Two track frames of a 300 kg robot must be held parallel, with their inner faces 208 mm apart. One cross piece joins them near the middle of the robot, where the faces are box beams 80 mm high. A second joins them at the rear, between two 8 mm plates. There only 36 mm is free lengthwise, from the back of a gearbox to the plates' rear edge, while the height is open. The ground pushes up under each track 95 mm outside the posts that bring the weight down, so half the robot's weight tries to bend a cross piece with 140 N m. One design should serve both places, two pieces a year, and it will be coated and used outdoors.

A length of 40 × 30 × 3 box tube in S235, sawn square to 208 mm, is enough and needs no fixture.

It stands with the 40 mm side upright. That suits the load, which bends it in the vertical plane, and it also fits the rear place: 30 mm goes into the 36 mm gap, and 40 mm laid flat would not. The section modulus upright is about 4,000 mm³, so if one tie took the whole 140 N m it would see 35 MPa. That leaves room for knocks on rough ground.

Both ends are welded shut against the frames. A 4 mm hole in the middle of one wall lets the hot air out during welding. It ends up halfway up the tie's rear face, where it would let in water that can't drain from the lower half, so it is filled with polyurethane sealant once the frame is coated and the tube is dry inside. Before any later welding on the tie, the sealant has to be dug out again.

The model, in build123d:

```python
"""Beam tie, drawn on its side: in the robot x runs across, y points down and z to the rear."""

from build123d import *

LOW = (Align.CENTER, Align.CENTER, Align.MIN)
VENT = 4  # vent of a tube that is welded shut; filled with sealant after coating
BEAM = (30, 80, 3)
BEAM_X = 119
BEAM_IN = BEAM_X - BEAM[0] / 2
RAIL = (40, 30, 3)


def holes(d, spots, top, deep):
    """Upright holes from the height top down."""
    with Locations(*[(x, y, top - deep) for x, y in spots]):
        Cylinder(d / 2, deep, align=LOW, mode=Mode.SUBTRACT)


def box_section(w, h, wall):
    """The section of a box tube that lies along x."""
    with BuildSketch(Plane.YZ) as sketch:
        RectangleRounded(w, h, wall)
        Rectangle(w - 2 * wall, h - 2 * wall, mode=Mode.SUBTRACT)
    return sketch.sketch


BEAM_TIE_L = 2 * BEAM_IN

with BuildPart() as tie:
    extrude(box_section(*RAIL), BEAM_TIE_L / 2, both=True)
    holes(VENT, [(0, 0)], RAIL[1] / 2, RAIL[2])

result = tie.part
```
